Each end of the robot has a straight-backed bumper bar that needs a bracket to the chassis nose.

Heights are from the ground, widths from the centre line. The nose is a vertical steel face up to 118 mm, where it starts to slope outward. It has M6 nuts at ±90 mm, 103 mm up. The bar is 30 mm high, centred 73 mm up, and its back stands 25 mm ahead of the nose face. It has M5 threads at ±80 mm, 69 mm up. A cable leaves the bar's back through a 10 mm hole, 120 mm to one side, and must stay free.

Stalled against a wall, the robot pushes with 460 N. Nothing may hang lower than 45 mm. Hirers will ram things, and the yard should be able to replace a bent bracket. 200 a year.

The bar sits lower than the nose's nuts and 25 mm ahead of them, so the bracket is a Z. One flange lies on the nose, a step runs forward, and a second flange backs the bar over 24 of its 30 mm, up to the bend. Two bends in 3 mm S235 make it. It is laser cut, tumbled and powder coated, and it is screwed on at both sides, so a bent one comes off.

The upper flange ends at 113 mm, short of the nose's slope. The lower one ends level with the bar, at 58 mm.

The push acts 30 mm below the M6 screws and bends the sheet with 460 × 30 = 13.8 N m. Across the 230 mm width, less the two screw holes, the section modulus is 325 mm³ and the stress 42 MPa, which leaves plenty for a hard knock. The width ends at 115 mm from the centre, just where the cable's hole begins.

CAD program (CadQuery, mm):

```python
"""Bumper mount."""

import cadquery as cq
from cadquery.selectors import NearestToPointSelector

THICK, THICK_BEND = 3, 3  # steel sheet of the brackets
CLEAR = {1.6: 1.8, 3: 3.4, 4: 4.5, 5: 5.5, 6: 6.6, 8: 9}
TUB_END = 328
NOSE_TIP = 353
BUMPER_Z = 73
BUMPER_H = 30
MOUNT_W, MOUNT_TOP, MOUNT_BOLT_X, MOUNT_BOLT_Z = 230, 113, 90, 103
BAR_BOLT_X, BAR_BOLT_Z = 80, 69

top = BUMPER_Z + BUMPER_H / 2 - THICK
bottom = BUMPER_Z - BUMPER_H / 2
line = [
    (TUB_END, MOUNT_TOP),
    (TUB_END, top),
    (NOSE_TIP - THICK, top),
    (NOSE_TIP - THICK, bottom),
]
other = [
    (TUB_END + THICK, MOUNT_TOP),
    (TUB_END + THICK, top + THICK),
    (NOSE_TIP, top + THICK),
    (NOSE_TIP, bottom),
]

mount = (
    cq.Workplane("YZ")
    .polyline(line + other[::-1])
    .close()
    .extrude(MOUNT_W / 2, both=True)
    .edges(NearestToPointSelector((0, *other[1])) + NearestToPointSelector((0, *line[2])))
    .fillet(THICK_BEND)
    .edges(NearestToPointSelector((0, *line[1])) + NearestToPointSelector((0, *other[2])))
    .fillet(THICK_BEND + THICK)
)
mount = (
    mount.copyWorkplane(cq.Workplane("XZ", origin=(0, TUB_END + THICK, 0)))
    .pushPoints([(s * MOUNT_BOLT_X, MOUNT_BOLT_Z) for s in (1, -1)])
    .circle(CLEAR[6] / 2)
    .cutBlind(THICK)
)
mount = (
    mount.copyWorkplane(cq.Workplane("XZ", origin=(0, NOSE_TIP, 0)))
    .pushPoints([(s * BAR_BOLT_X, BAR_BOLT_Z) for s in (1, -1)])
    .circle(CLEAR[5] / 2)
    .cutBlind(THICK)
)

result = mount
```
